- A gearbox stands on a robot's steel carriage plate and drives it along a rack. It can slide 0.6 mm each way, toward the rack or away from it, before its own screws are tightened. This part lets a fitter set the pinion's backlash finely, and backs the gearbox up afterwards.
- Datum: the gearbox's axis on the plate's top face. The round flange reaches 118 mm from the axis and is 18 mm thick. The part works on the side away from the rack.
- The plate is flat there, 50.8 mm thick, and can be tapped.
- Load: the rack force peaks at 18 kN, with teeth of 20 degrees pressure angle.
- Reached with hand tools from above and from the side. Indoors, some grease.
- 400 a year.

The teeth push the gearbox away from the rack with 18 × tan 20° = 6.6 kN. If its own screws slipped, this block would have to hold that.

A set screw in a fixed block gives the fine adjustment. The block is a sawn piece of flat bar, 70 × 25 × 20 mm, in S235; only its holes need machining. An M10 thread runs through the 25 mm depth, so a tenth of a turn moves the gearbox 0.15 mm. It sits 10 mm above the plate, close to the middle of the 18 mm flange, and has 5 mm of steel above and below.

Two M8 screws of grade 12.9 pass down through 9 mm holes, 44 mm apart, one on each side of the set screw. At about 27 kN each and friction 0.15 they hold 8.1 kN, more than the teeth can push. That needs bare, degreased faces between block and plate: with grease there, at friction 0.1, they would hold only 5.4 kN.

The model, in FreeCAD:

```python
"""Mesh block. The origin is its middle, 138 mm from the gearbox's axis and 10 mm above the plate; the gearbox lies toward +Y, and Z points up."""

import FreeCAD as App
import Part
from FreeCAD import Vector

MESH_BLOCK = (70, 25, 20)
X, Y, Z = Vector(1, 0, 0), Vector(0, 1, 0), Vector(0, 0, 1)
CLEAR = 9  # M8 clearance
THROUGH = 10  # M10 major diameter


def at_z(points, z):
    return [Vector(x, y, z) for x, y in points]


MESH_SCREWS = [(-22, 0), (22, 0)]
size = MESH_BLOCK

cuts = [Part.makeCylinder(CLEAR / 2, size[2] + 2, point, -Z) for point in at_z(MESH_SCREWS, size[2] / 2 + 1)]
cuts.append(Part.makeCylinder(THROUGH / 2, size[1] + 2, Vector(0, -size[1] / 2 - 1, 0), Y))

bar = Part.makeBox(*size, Vector(-size[0] / 2, -size[1] / 2, -size[2] / 2))

result = bar.cut(cuts)
Part.show(result)
```
